Please design the lowest plate of a small quadcopter frame. It clamps four 6 mm thick arms from below and carries the camera cage at the nose. Origin at the body centre, nose toward −y, sizes in mm.

- M3 screws from below: arms (±18, ±25.4), front post (0, −39), cage (0, −50).
- Two M3 × 12 screws at (0, ±23.5) must end flush in nuts whose tops are 12.5 above this plate's underside.
- M3 stack screws pass on 30.5 and 20 squares.
- Two upright cage plates, 3 thick and up to 0.2 over, have inner faces 20 apart. Each has a foot 2.5 deep from y −61.5 to −51, and a toe forward of −65.1; it must stand on the plate between them.
- Brace feet, 2 × 4 and 2.5 deep, at (±19, ±6).
- The arm roots end at y 33.5.

It lands on grass and grit. 1,500 a year.

Feet 2.5 mm deep call for a 2.5 mm sheet, so that no foot pokes out below. The screws' button heads do, by 1.65 mm (1.15 mm at the two centre holes), and the frame lands on them. I rout the plate from the carbon-epoxy sheet that the frame is sized for, 3K twill faces on a 0/90 core, with the outline chamfered on both faces.

The cage plates' feet go into closed slots and their toes into open notches. A bridge 3.4 mm long is left between, and the cage stands on it. The slots run from 9.9 to 13.3 mm off the centre line: the inner walls locate the cage, and a sheet 0.2 mm too thick still goes in. Square corners get 1.2 mm relief holes, since the cutter is round.

Screw holes are 3.2 mm with a small lead-in from below, where screws are entered blind. At the two centre holes the heads sit 0.5 mm deep, so a 12 mm screw ends at 12.5 mm, flush with its nut.

The plate widens into lobes under the arms and stops at y 33.5, where their roots end. Two shaped slots pierce the nose.

CAD program (FreeCAD, mm):

```python
"""Bottom plate."""

import math

import FreeCAD as App
import Part
from FreeCAD import Vector

PLATE_T = 2.5
CAGE_T = 3
STRIP_T = 2
EDGE = 0.3  # chamfer round the outlines
PLAY = 0.1  # a side, at tabs
SHEET_OVER = 0.2  # a sheet may be so much thicker than its name
TIP_R = 0.4  # lead-in at the mouths of the cage notches
RELIEF_D, RELIEF_IN = 1.2, 0.25  # drilled in square inside corners
M3_CLEAR = 3.2
LEAD_IN_D = M3_CLEAR + 2 * EDGE  # where a screw is entered blind
SEAT_D, SEAT_DEPTH = 6.2, 0.5  # under the centre screws' heads, so that their tips end flush in their nuts
CLAMP_X, CLAMP_Y = 18, 25.4  # arm screws and main standoffs
CENTRE_Y = 23.5
POST_Y = -39
KEY_SCREW_Y = -50
STACK_PATTERNS = (30.5, 20)  # flight stack, M3
QUADRANTS = [(1, 1), (-1, -1), (-1, 1), (1, -1)]


def square(side, y=0):
    """The four holes of a square pattern on the centre line."""
    return [(i * side / 2, y + j * side / 2) for i, j in QUADRANTS]


def mirrored(half):
    """A whole outline from the corners (x, y, radius) of its +x half."""
    return half + [(-x, y, r) for x, y, r in reversed(half) if x]


CLAMP_HOLES = [(i * CLAMP_X, j * CLAMP_Y) for i, j in QUADRANTS]
CENTRE_HOLES = [(0, -CENTRE_Y), (0, CENTRE_Y)]
STACK_HOLES = [hole for side in STACK_PATTERNS for hole in square(side)]
BOTTOM_HOLES = CLAMP_HOLES + STACK_HOLES + [(0, POST_Y), (0, KEY_SCREW_Y)]
BRACE_X = 19
BRACE_FOOT, BRACE_FOOT_Y = 4, 6
ROOT_OUTER = 30.5
JAW_Y, JAW_FOOT_X, JAW_TOP_X = 33.5, 11, 7.5  # the arms' roots swell from ROOT_OUTER to JAW_Y here, and the plate's rear edge follows them
CAGE_GAP = 20  # for 20 mm cameras
CAGE_FACE = CAGE_GAP / 2 + CAGE_T
FOOT_BACK = -51
FOOT_FRONT = -61.5
TOE_BACK = -65.1
SLOT_INNER, SLOT_OUTER = CAGE_GAP / 2 - PLAY, CAGE_FACE + SHEET_OVER + PLAY  # the inner walls locate the cage; a thick sheet grows outward


def cage_notch(mouth, end):
    """The corners of a slot for a cage plate, open at a plate's front edge."""
    return [(SLOT_INNER, mouth, TIP_R), (SLOT_INNER, end + PLAY, 0), (SLOT_OUTER, end + PLAY, 0), (SLOT_OUTER, mouth, TIP_R)]


def tab_slot(x, y, w, h):
    """The corners of a slot for a tab of w by h."""
    return [(x + i * (w / 2 + PLAY), y + j * (h / 2 + PLAY), 0) for i, j in ((-1, -1), (1, -1), (1, 1), (-1, 1))]


def cage_slots(y, length):
    """The closed slots for a tab of both cage plates."""
    return [tab_slot(i * (SLOT_INNER + SLOT_OUTER) / 2, y, CAGE_T + SHEET_OVER, length) for i in (1, -1)]


BOTTOM_FRONT = -68.2
BOTTOM_NOSE_X = 17.6
LOWER_WAIST_X = 22.5
LOBE_R = 6.8
LOWER_WAIST = [(LOWER_WAIST_X, -19, 12), (LOWER_WAIST_X, 19, 12)]
BOTTOM_OUTLINE = mirrored([
    *cage_notch(BOTTOM_FRONT, TOE_BACK), (BOTTOM_NOSE_X, BOTTOM_FRONT, 3.7), (BOTTOM_NOSE_X, -35, 6), (26, -26.5, LOBE_R), *LOWER_WAIST,
    (28, 32.8, LOBE_R), (JAW_FOOT_X, ROOT_OUTER, 2), (JAW_TOP_X, JAW_Y, 3)])  # rear edge
FOOT_SLOTS = cage_slots((FOOT_FRONT + FOOT_BACK) / 2, FOOT_BACK - FOOT_FRONT)
BOTTOM_SLOTS = [tab_slot(i * BRACE_X, j * BRACE_FOOT_Y, STRIP_T, BRACE_FOOT) for i, j in QUADRANTS]
NOSE_SLOT = [(2.7, -47.5, 1.4), (5.7, -47.5, 1.4), (5.7, -40.3, 3), (11.9, -36.7, 1.4), (10.4, -34.1, 1.4), (2.7, -38.6, 6)]


def corner_directions(corners):
    """Each corner's point, the unit vectors to its two neighbours, and its radius."""
    found = []
    for before, corner, after in zip(corners[-1:] + corners, corners, corners[1:] + corners[:1]):
        p = Vector(corner[0], corner[1], 0)
        back = (Vector(before[0], before[1], 0) - p).normalize()
        ahead = (Vector(after[0], after[1], 0) - p).normalize()
        found.append((p, back, ahead, corner[2]))
    return found


def outline(corners):
    """A face from corners (x, y, radius)."""
    bends = []
    for p, back, ahead, radius in corner_directions(corners):
        if radius:
            half = back.getAngle(ahead) / 2
            reach = radius / math.tan(half)
            middle = p + (back + ahead).normalize() * (radius / math.sin(half) - radius)
            bends.append((p + back * reach, middle, p + ahead * reach))
        else:
            bends.append((p, None, p))
    edges = []
    for (start, middle, end), following in zip(bends, bends[1:] + bends[:1]):
        if middle is not None:
            edges.append(Part.Arc(start, middle, end).toShape())
        edges.append(Part.LineSegment(end, following[0]).toShape())
    return Part.Face(Part.Wire(edges))


def both_sides(corners):
    """The faces of a cut-out and of its twin across the centre line."""
    return [outline(corners), outline([(-x, y, r) for x, y, r in reversed(corners)])]


def reliefs(*outlines):
    """The centres of the relief holes, one in each square inside corner."""
    centres = []
    for corners in outlines:
        for p, back, ahead, radius in corner_directions(corners):
            if not radius:
                centres.append(p + (back + ahead) * RELIEF_IN)
    return centres


def blank(corners, thickness):
    """A routed plate with its edges broken on both faces."""
    plate = outline(corners).extrude(Vector(0, 0, thickness))
    rims = [e for e in plate.Edges if e.BoundBox.ZLength < thickness / 2]
    return plate.makeChamfer(EDGE, rims)


plate = blank(BOTTOM_OUTLINE, PLATE_T)
for face in both_sides(NOSE_SLOT) + [outline(slot) for slot in BOTTOM_SLOTS + FOOT_SLOTS]:
    plate = plate.cut(face.extrude(Vector(0, 0, PLATE_T)))
for centre in reliefs(BOTTOM_OUTLINE, *BOTTOM_SLOTS, *FOOT_SLOTS):
    plate = plate.cut(Part.makeCylinder(RELIEF_D / 2, PLATE_T, centre))
for x, y in BOTTOM_HOLES:
    plate = plate.cut(Part.makeCylinder(M3_CLEAR / 2, PLATE_T, Vector(x, y, 0)))
    plate = plate.cut(Part.makeCone(LEAD_IN_D / 2, 0, LEAD_IN_D / 2, Vector(x, y, 0)))
for x, y in CENTRE_HOLES:
    plate = plate.cut(Part.makeCylinder(M3_CLEAR / 2, PLATE_T, Vector(x, y, 0)))
    plate = plate.cut(Part.makeCylinder(SEAT_D / 2, SEAT_DEPTH, Vector(x, y, 0)))

result = plate
Part.show(result)
```
